- One of four splayed legs under a coffee table, fitted by the buyer without tools.
- Above: a steel plate 3 mm thick with a flat seat 60 mm wide, tilted 12 degrees from level. It has a 10 mm hole, and on its upper side an M8 nut, 10 mm long.
- The middle of the seat is 201 mm above the floor.
- Below: a plastic glide of 28 mm diameter and 5 mm thickness, domed to a radius of 24 mm. Its ribbed stem is 6.1 mm thick and 12 mm long.
- Loads: 500 N down, and a 100 N sideways knock at the foot.
- It may end at any angle of turn, so it must look the same from all sides.
- It is seen, and stands in dry rooms. 80,000 a year.

Because the leg may stop at any turn, it is round, and turning is the natural process. It is made of beech with the grain along its axis, then coated.

With the 5 mm glide and the 12 degree tilt, a length of 200 mm puts the seat at the right height. The knock makes 100 N x 0.2 m = 20 Nm at the seat. The leg then levers on the rim of its top: at 45 mm diameter, the bolt is pulled with 20 / 0.0225 = 890 N, while a 30 mm top would make that 1,330 N. A 6 mm pilot, 46 mm deep, takes 45 mm of an M8 hanger bolt.

From there the leg tapers to 30 mm, just wider than the glide. The foot's edge is rounded by 3 mm, and a 6 mm hole, 14 mm deep, grips the ribbed stem.

The model, in CadQuery:

```python
"""Leg, drawn upright, not splayed: z = 0 is its top, where it meets the plate's seat, and the foot is below."""

import cadquery as cq

LEG_L = 200
LEG_TOP = 45
LEG_FOOT = 30
LEG_ROUND = 3
STEM_HOLE = 6
STEM_DEPTH = 14
HANGER_PILOT = 6
HANGER_DEPTH = 46

result = (
    cq.Workplane("XZ")
    .polyline([(0, 0), (0, -LEG_L), (LEG_FOOT / 2, -LEG_L), (LEG_TOP / 2, 0)])
    .close()
    .revolve(360, (0, 0), (0, 1))
    .faces("<Z").edges().fillet(LEG_ROUND)
    .faces(">Z").workplane(origin=(0, 0, 0)).hole(HANGER_PILOT, HANGER_DEPTH)
    .faces("<Z").workplane(origin=(0, 0, -LEG_L)).hole(STEM_HOLE, STEM_DEPTH)
)
```
